Wanted: 1,500 a year of the small piece that carries a pivoting link under a servo horn in a drone's payload release. An M3 screw with a 5.3 mm head passes up through it into the horn's 5.8 mm boss, whose face is 2.9 mm above the head; the link next to the head is 1.21 mm thick with a 4 mm eye, must swing freely when the screw is tight, and pulls sideways with up to 202 N.

The screw has to be tight and the link loose, so the clamping force must bypass the link. A stepped sleeve does that. Its spigot is 3.95 mm in diameter, 0.05 under the eye, and 1.5 mm long, which leaves the link 0.29 mm of float. The screw head bears on the spigot's end and keeps the link on.

Above it a collar 6 mm in diameter and 1.4 mm long fills the rest of the 2.9 mm and seats on the boss. The bore is 3.1 mm, which leaves a spigot wall of 0.42 mm. That thin wall is why I choose 7075-T6. The link bears on it with 202 / (3.95 × 1.21) = 42 MPa.

It is turned from bar, which keeps spigot and bore concentric. A 0.1 mm edge break helps the link on.

CAD program (CadQuery, mm):

```python
"""Spacer."""

import cadquery as cq

PIN_Z = 7
PIN_FLAT = 1.2  # added to PIN_Z, gives the height of the screw head's face, on which the spigot stands
BIG_BORE = 4
PIVOT_L, PIVOT_PLAY = 1.5, 0.05  # the spigot's length, which leaves the link 0.29 of float, and its play in the eye
SPACER_D, SPACER_BORE, SPIGOT_EDGE = 6, 3, 0.1
HORN_Z = 10.3
HORN_H = 6
ARM_T = 3.5
HORN_BOSS_H = 1.7
LINK_Z = PIN_Z + PIN_FLAT
SPACER_L = HORN_Z + HORN_H - ARM_T - HORN_BOSS_H - LINK_Z - PIVOT_L


def spacer_profile():
    spigot, outside, top = (BIG_BORE - PIVOT_PLAY) / 2, SPACER_D / 2, PIVOT_L + SPACER_L
    return [(spigot - SPIGOT_EDGE, 0), (spigot, SPIGOT_EDGE), (spigot, PIVOT_L), (outside, PIVOT_L), (outside, top)]


bore = SPACER_BORE / 2 + PIVOT_PLAY

spacer = (
    cq.Workplane("XZ")
    .polyline([(bore, 0), *spacer_profile(), (bore, PIVOT_L + SPACER_L)])
    .close()
    .revolve(360, (0, 0), (0, 1))
)

result = spacer
```
